The front of a drone's camera cage needs a guard that leaves the lens a clear view. The cage's two plates are 26 mm apart over their outer faces, with front edges rounded at 4 mm about two 6 mm cross standoffs, 20 mm long. From the lower standoff's axis, the upper one is 35 mm away up a line leaning back 25 degrees. M3 screws enter both from the sides. From above the upper standoff the plates' top edges run back level for 9 mm, then slope down. The camera, 20 mm wide, tilts about an axis 18.5 mm up that line and 8 mm behind it, and its side screws there must stay reachable. A fixed keel below the nose, central and 10.4 mm wide, has corners, from the lower standoff's axis, 2.8 mm ahead and 3.8 mm down, and 5.3 mm ahead and 9.3 mm down; keep off it. A landing puts up to 125 N on the lower edge, backward and 30 degrees up. Yearly need: 200.

The guard is a PETG cap that slips over the plates from the front. It is printed lying on its face, so the layers run across the chin, which bends in a landing.

The sides are 1.7 mm thick with 0.1 mm of play to each plate, and the standoffs' own screws pass through them. Inside, saddles of 6.2 mm bore locate both standoffs, so the holes line up before the screws go in.

The window is 20.2 mm wide, as wide as the camera. Below it the chin is 4 mm deep, against 1.5 mm for the rest of the face, because it takes the 125 N. The load is 102 N up the face and 72 N into it. At the middle of the chin, a beam 7.4 mm high on saddles 18 mm apart, these give 13 + 16 = 29 MPa, against 35 MPa along the layers; a drop test must confirm it. A chin 6.4 mm high would reach 17 + 19 = 36 MPa, 1 MPa over. Scallops in the rear edges of the sides leave the camera's screws open.

The part in build123d (millimetres):

```python
"""Nose bumper.

The origin is the middle of the lower standoff's axis; y runs up the leaning line to the upper standoff, and z forward out of the face.
NOSE_LOW, HORN_Y and BROW_CUT_Y are in the drone frame's own y (rearward) and z (up).
"""

from math import cos, radians, sin
from build123d import *

CAGE_T = 3
CAMERA_W = 20
M3_CLEAR = 3.2
PUSH = 0.2
POST_D = 6
LEAN = 25
NOSE_LOW, NOSE_PITCH = (-106, 16.5), 35
NOSE_R = 4
CAGE_OUT = CAMERA_W / 2 + CAGE_T
TILT_UP, TILT_DEEP = 18.5, 8  # up the nose from its lower standoff, and behind it: a DJI O3 camera's glass lies flush with the bumper's face
BUMPER_WALL, BUMPER_SKIN, BUMPER_GAP, BUMPER_EDGE = 1.8, 1.5, 0.2, 0.7
BUMPER_HALF = CAGE_OUT + BUMPER_WALL
BUMPER_FOOT, BUMPER_DEEP, CHIN_DEEP = -5, 8, 4
BUMPER_LEAD = 0.6  # lead-in for the camera plates
SADDLE_IN, SADDLES = 8, [(BUMPER_FOOT, -1.2), (NOSE_PITCH - 4.4, NOSE_PITCH + 3.8)]  # from, to: they keep the standoffs in line with the screws
SCALLOP_L, SCALLOP_W, SCALLOP_R = 21, 10, 3  # way to the camera's screws
HORN_Y, HORN_H, HORN_HALF, BROW_CUT_Y = -79, 6, 11.5, -90  # the hollowed top, in the frame's y
BUMPER_CHIN = [(0, -10.4, 0), (8.4, -9.6, 1), (9.8, BUMPER_FOOT, 0)]  # 7.4 mm high in the middle, up to the sill, to bear a landing
SILL = -3  # between the saddles the chin keeps its full depth up to the window
BUMPER_WINDOW = [(7.1, SILL, 0.6), (10.1, 0.5, 0.6), (10.1, 28.8, 0.6), (5.8, 32.5, 1), (4.6, 34.8, 0.6)]


def both_sides(half):
    """A right half, and its mirror image across the y axis."""
    return half + [(-x, *rest) for x, *rest in reversed(half) if x]


def outline(corners, plane=Plane.XY):
    """A sketch through corners (x, y, radius)."""
    with BuildSketch(plane) as sketch:
        Polygon(*[corner[:2] for corner in corners], align=None)
        for x, y, radius in corners:
            if radius:
                fillet(sketch.vertices().sort_by_distance((x, y, 0))[0], radius)
    return sketch.sketch


s, c = sin(radians(LEAN)), cos(radians(LEAN))
level = Plane((0, 0, 0), x_dir=(1, 0, 0), z_dir=(0, c, s))  # level in the frame, through the lower standoff
lining, inside = NOSE_R + BUMPER_GAP, CAGE_OUT + PUSH / 2
face, ceiling = lining + BUMPER_SKIN, NOSE_PITCH * c + lining
roof, horn = ceiling + BUMPER_SKIN, HORN_Y - NOSE_LOW[0]

def at_height(up, out):
    return (up - out * s) / c, out

horn_tip = (horn * s + roof * c, roof * s - horn * c)
low = 3 * BUMPER_FOOT  # well below the chin's edge
side = [(low, face, 0), (*at_height(roof, face), 2), (*horn_tip, 1), (horn_tip[0] - HORN_H * c, horn_tip[1] - HORN_H * s, 3),
        (NOSE_PITCH - BUMPER_DEEP, -BUMPER_DEEP, 6), (low, -BUMPER_DEEP, 0)]
room = [(low, face - CHIN_DEEP, 0), (BUMPER_FOOT, face - CHIN_DEEP, 0), (BUMPER_FOOT, lining, 0), (*at_height(ceiling, lining), 2),
        (*at_height(ceiling, -NOSE_PITCH), 0), (low, -NOSE_PITCH, 0)]
front = BUMPER_CHIN + [(BUMPER_HALF + 1, BUMPER_FOOT, 0), (BUMPER_HALF + 1, 2 * NOSE_PITCH, 0)]
with BuildPart() as bumper:
    extrude(outline(side, Plane.YZ), BUMPER_HALF, both=True)
    rims = bumper.edges().filter_by(lambda e: abs(e.center().X) > CAGE_OUT)
    chamfer(rims.filter_by(lambda e: e.center().Z > lining or e.center().dot(level.z_dir) > roof - 0.1), BUMPER_EDGE)
    extrude(outline(both_sides(front)), NOSE_PITCH, both=True, mode=Mode.INTERSECT)
    extrude(outline(room, Plane.YZ), inside, both=True, mode=Mode.SUBTRACT)
    cheeks = bumper.edges().filter_by(lambda e: abs(abs(e.center().X) - inside) < 0.01 and e.center().Z < 0.1 - BUMPER_DEEP)
    chamfer(cheeks.filter_by(lambda e: e.center().dot(level.z_dir) < ceiling - 0.1), BUMPER_LEAD)
    with BuildSketch(Plane.YZ.offset(SADDLE_IN), Plane.YZ.offset(PUSH - CAMERA_W / 2)):
        for start, end in SADDLES:
            with Locations((start, 0)):
                Rectangle(end - start, lining, align=(Align.MIN, Align.MIN))
        with Locations((0, 0), (NOSE_PITCH, 0)):
            Circle((POST_D + PUSH) / 2, mode=Mode.SUBTRACT)
    extrude(amount=CAMERA_W / 2 - PUSH - SADDLE_IN)
    with Locations((0, BUMPER_FOOT, face)):
        Box(2 * SADDLE_IN, SILL - BUMPER_FOOT, CHIN_DEEP, align=(Align.CENTER, Align.MIN, Align.MAX))
    extrude(outline(both_sides(BUMPER_WINDOW), Plane.XY.offset(face)), -face, mode=Mode.SUBTRACT)
    with BuildSketch(level.offset(roof)):
        with Locations((0, horn)):
            Ellipse(HORN_HALF, HORN_Y - BROW_CUT_Y)
    extrude(amount=-2 * BUMPER_SKIN, mode=Mode.SUBTRACT)
    with BuildSketch(Plane.YZ):
        with Locations((0, 0), (NOSE_PITCH, 0)):
            Circle(M3_CLEAR / 2)
        with Locations((TILT_UP, -TILT_DEEP)):
            RectangleRounded(SCALLOP_L, SCALLOP_W, SCALLOP_R)
    extrude(amount=BUMPER_HALF, both=True, mode=Mode.SUBTRACT)

result = bumper.part
```
